One side of a tilting camera plate is driven; on the other side its cheek only turns on this pivot, through 70 degrees and with about 5 N on it. From the tilt axis's middle, the cheek is 1.2 mm steel between 16.8 and 18.0 mm with a 10.4 mm hole, and the fixed drum lid behind it has its face at 16.4 mm, a round seat 10.1 mm across and 0.6 mm deep on the axis, and a pilot hole for a 2.2 mm screw 2.8 mm above the axis. The pivot must keep the cheek from sliding off and mustn't work loose as the cheek rubs to and fro, outdoors in rain; 30,000 a year.

A coated steel cheek rubbing on a fixed journal needs a slippery material that doesn't rust, so this is an acetal moulding. The flange stands in the sun, which makes plain acetal chalk and crack, so the grade must be a UV-stabilised one.

The journal is 10 mm across, 0.2 mm a side smaller than the cheek's hole, which leaves room for the coat and for cheeks that aren't quite in line. It stands in the lid's seat. A flange, 15 mm across and 1.8 mm thick, keeps the cheek on, with 0.5 mm free beside it so it can't clamp.

The screw goes through 2.8 mm off centre, where the lid has its hole. Friction from the cheek then can't unscrew it: the seat and the screw together stop the pivot from turning. The head sits in a 4.6 mm recess.

A pocket under the flange takes out the thick middle and leaves a 1.2 mm ring round the journal and solid material round the screw. The mould parts at the flange's edge, so no seam crosses the journal.

The model, in OpenSCAD:

```openscad
// Idle pivot. The far cheek turns on this bush; its screw stands off centre, so that it can't work loose.

$fn = 96;

LEAD_IN = 0.3;
SMALL_CLEAR = 2.4;
DRUM_HALF = 16.4;
PIVOT_D = 10;
PIVOT_FLANGE_D = 15;
PIVOT_FLANGE_T = 1.8;
PIVOT_SEAT = 0.6;
PIVOT_SCREW_Y = 2.8;
SHEET = 1.21;
CHEEK_INSIDE = 16.8;

PIVOT_SHOULDER = CHEEK_INSIDE + SHEET + 0.5;

foot = DRUM_HALF - PIVOT_SEAT;
top = PIVOT_SHOULDER + PIVOT_FLANGE_T;
r = PIVOT_D / 2;
eps = 0.01;

module bush() {
    rotate_extrude()
        polygon([
            [0, foot],
            [r - LEAD_IN, foot],
            [r, foot + LEAD_IN],
            [r, PIVOT_SHOULDER],
            [PIVOT_FLANGE_D / 2, PIVOT_SHOULDER],
            [PIVOT_FLANGE_D / 2, top - 0.6],
            [PIVOT_FLANGE_D / 2 - 0.6, top],
            [0, top]
        ]);
}

module pocket() {
    offset(r = 0.5) offset(delta = -0.5)
        difference() {
            circle(r - 1.2);
            translate([0, PIVOT_SCREW_Y]) circle(3.2);
        }
}

difference() {
    bush();
    translate([0, PIVOT_SCREW_Y, PIVOT_SHOULDER + 0.4])
        cylinder(d = 4.6, h = top - PIVOT_SHOULDER - 0.4 + eps);
    translate([0, PIVOT_SCREW_Y, foot - eps])
        cylinder(d = SMALL_CLEAR, h = top - foot + 2 * eps);
    translate([0, 0, foot - eps])
        linear_extrude(PIVOT_SHOULDER + 0.2 - foot + eps)
            pocket();
}
```
